Fitters need to see at a glance when the robot's lower arm is near its zero. I'd like a small fixed pointer for that, on the turret beside the shoulder.

Measure everything from the turret cheek's inner face. A rib stands 20 mm out from that face. Its front is flat and has two M4 threads, 9 mm out, one 12 mm above the other. The arm's hub turns past with its near face 47 mm out. The pointer should end close to the hub but never touch it, allowing 3 mm for paint and casting scatter. It carries no load. Indoor, dusty, painted surroundings; 300 a year.

With no load to carry, a flat piece of 3 mm S235 is enough, laser-cut with no bend. It is 41.6 mm long and 24 mm high. One end lies level with the cheek's face and the other reaches 41.6 mm out, so 5.4 mm remain to the hub, more than the 3 mm asked for.

Two 4.5 mm holes take the M4 screws, 12 mm apart and 9 mm from the inner end. Two screws keep the plate from turning, which a single one would not. The plate overhangs the rib by 21.6 mm, little enough to stay stiff at this thickness. The corners, but for the tip, have a 2 mm radius, so they do not catch a sleeve or shed their paint.

From 30 mm out, the plate narrows at 45 degrees from both sides to a point midway between the heights of the two holes, rounded to 1 mm. A straight end 24 mm high would not show the zero, as it covers about 9 degrees of the hub at its radius of 158 mm.

The point needs a line to be read against, which is asked of the lower arm's designer: a dark one painted across the hub's rim from its near edge, 30 mm long and 2 mm wide, or 0.7 degrees. It is put on opposite the point, with the pointer fitted and the arm at its zero.

The model, in CadQuery:

```python
"""Zero mark. Points at the lower arm's hub.

The origin is midway between the two screw holes, on the face that lies against the rib, 9 mm out from the cheek's inner face.
x runs out toward the hub, y up, and z away from the rib.
"""

import cadquery as cq

ZERO_MARK_SCREWS = (-6, 6)
corners = [(-9, -12), (21, -12), (33, 0), (21, 12), (-9, 12)]  # the point is read against a line on the hub's rim
t = 3

result = (
    cq.Workplane("XY")
    .polyline(corners)
    .close()
    .extrude(t)
    .edges("|Z and (not >X)")
    .fillet(2)
    .edges(">X")
    .fillet(1)
    .faces(">Z")
    .workplane(origin=(0, 0, 0))
    .pushPoints([(0, y) for y in ZERO_MARK_SCREWS])
    .hole(4.5)
)
```
